- Joins a siphon's hollow plunger tube to its piston seal.
- Datum: the tube's lower end, z = 0, up positive.
- Tube: copolyester, 10 mm outside, 7 mm bore, coming from above. Its bore must stay open downward. Permanent, leak-tight joint.
- Seal: a silicone cup, lip down, 5.7 mm high, 16.6 mm across at the heel. Its bore is 13.8 mm for the top 1.5 mm. Below that an inner rib, 12.4 mm in bore and 1.4 mm high, holds it on. It should be stretched by about 0.5 mm.
- Barrel: bore 18 ± 0.2 mm, which this piece must not touch when centred.
- Load: 30 N downward, with 1.2 bar under the seal; on the way up, only the seal's drag.
- 50,000 a year.

ABS, injection moulded, takes the cement that the tube joint needs. The socket is 8 mm deep and closes to 9.96 mm at a ledge that locates the tube. Even without that ledge, the joint would carry only 30 / (π × 10 × 8) = 0.12 N/mm². Below the ledge the 7 mm bore continues.

A 17 mm flange pushes the seal down and leaves 0.5 mm a side in the barrel. Under it, a 14.3 mm shoulder stretches the seal's 13.8 mm bore by the 0.5 mm asked for. These two faces do the sealing, so they must have no seam.

Below the shoulder is a 12.2 mm groove for the rib, and then a 14.2 mm bead that carries the seal upward. The bead is ramped underneath so that the seal slides on. Because it is narrower than the shoulder, the cavity that forms flange and shoulder draws off over it, and side slides need form only the groove.

The part in CadQuery (millimetres):

```python
"""Piston hub. Socket for the inner tube. The seal seats on its flange and shoulder, and is kept in the groove behind a ramped bead."""

from math import radians, tan
import cadquery as cq

DRAFT_ANGLE = 0.6  # on bores and walls, a side
DRAFT = tan(radians(DRAFT_ANGLE))
EDGE_R = 0.6
SOCKET_GRIP = 0.02  # a side: each cement socket closes on its tube at the floor
TUBE_D = 10
TUBE_BORE = 7
HUB_H, FLANGE_D, FLANGE_T, STUB_D = 10, 17, 1.5, 12.5
HUB_SOCKET, GROOVE_D, GROOVE_W, HUB_BEAD_D, HUB_BEAD_LAND = 8, 12.2, 3, 14.2, 0.5
SHOULDER_D, SHOULDER_L = 14.3, 1.4  # the seal's seat under the flange; wider than the bead, so it moulds without a seam
SEAL_H = 5.7
GROOVE_TOP = HUB_SOCKET - FLANGE_T
SHOULDER_Z = GROOVE_TOP - SHOULDER_L


def socket(tube_d, floor, mouth):
    """Wall of a drafted cement socket as (r, z), from its floor to its mouth."""
    r = tube_d / 2 - SOCKET_GRIP
    return [(r, floor), (r + DRAFT * abs(mouth - floor), mouth)]


bottom, groove_foot = HUB_SOCKET - HUB_H, GROOVE_TOP - GROOVE_W
section = [
    (TUBE_BORE / 2, bottom), (STUB_D / 2, bottom), (STUB_D / 2 + 0.1, GROOVE_TOP - SEAL_H),
    (HUB_BEAD_D / 2, groove_foot - HUB_BEAD_LAND), (HUB_BEAD_D / 2, groove_foot), (GROOVE_D / 2, groove_foot),
    (GROOVE_D / 2, SHOULDER_Z), (SHOULDER_D / 2, SHOULDER_Z), (SHOULDER_D / 2, GROOVE_TOP),
    (FLANGE_D / 2, GROOVE_TOP), (FLANGE_D / 2 - 0.1, HUB_SOCKET),
    *socket(TUBE_D, 0, HUB_SOCKET)[::-1], (TUBE_BORE / 2, 0),
]
outer_edge = cq.selectors.RadiusNthSelector(-1)
hub = (
    cq.Workplane("XZ")
    .polyline(section)
    .close()
    .revolve(360, (0, 0, 0), (0, 1, 0))
    .faces("<Z").edges(outer_edge).fillet(EDGE_R)
    .faces(">Z").edges(outer_edge).fillet(EDGE_R)
)

result = hub
```
